Two sides of a demolition robot's 40 litre oil tank are to be closed by one piece: a long side that faces the service door, and a short side next to it, on the right as seen from the door. The tank is 400 x 264 mm outside and 400 high between floor and lid. Both of these overhang it by at least 4, and a matching piece closes the other two sides. All joints must be oil-tight for good. Measured along the long side from the corner between the two sides, and up from the floor, a cleaning ring of 190 outside and 130 inside sits at 170 and 185, and a boss for a sight glass, 45 across, at 320 and 345. The ring has six M8 threads for its cover, right through it on a circle of 165. The tank is vented, rides on a shaking machine, and is made 150 times a year.

Four flat plates would need four upright welds, each a chance to leak. An angle with one bend leaves two for the whole tank. I laser-cut it from S235 and bend it once, with 8 mm inside.

The oil presses with 3.4 kPa at the floor. Taken over the whole long side, that puts less than 20 MPa in a 3.04 mm sheet, which is also thick enough to weld tight without much care.

The long leg is 397, not 400: its free edge butts against the inside of the matching piece's short leg, which gives a plain corner to weld. The short leg is the full 264.

The openings are cut before bending, 130 for cleaning and 26 for the glass. Neither needs a thread here, since ring and boss are welded on outside. The ring must be welded round its bore as well as round its rim, before the tank is closed: its threads end at the sheet, and oil that crept in between would come out along the screws.

The part in CadQuery (millimetres):

```python
"""Tank service wall: the angle that faces the service door. The origin is in the middle of the tank's floor, and the corner between the two
sides stands at x = 200, y = -132. SIGHT_GLASS_AT and CLEANING_AT are (x, z) in the tank, where this piece stands turned half round; so their x changes sign here."""

import cadquery as cq

T3 = 3.04
TANK_L = 400
TANK_W = 264
TANK_H = 400
SIGHT_GLASS_AT = (120, 345)
CLEANING_AT = (-30, 185)
CLEANING_D = 130


def make_tank_wall():
    """Two of these angles stand on the floor, corner to corner."""
    x, y = TANK_L / 2, TANK_W / 2
    bend = 8 + T3  # outside radius
    return (
        cq.Workplane("XY")
        .moveTo(T3 - x, -y)
        .lineTo(x - bend, -y)
        .tangentArcPoint((x, bend - y), relative=False)
        .lineTo(x, y)
        .lineTo(x - T3, y)
        .lineTo(x - T3, bend - y)
        .tangentArcPoint((x - bend, T3 - y), relative=False)
        .lineTo(T3 - x, T3 - y)
        .close()
        .extrude(TANK_H)
    )


wall = make_tank_wall()
for (x, z), d in ((CLEANING_AT, CLEANING_D), (SIGHT_GLASS_AT, 26)):
    wall = wall.cut(cq.Workplane("XZ", origin=(-x, -TANK_W / 2, z)).circle(d / 2).extrude(-T3))

result = wall
```
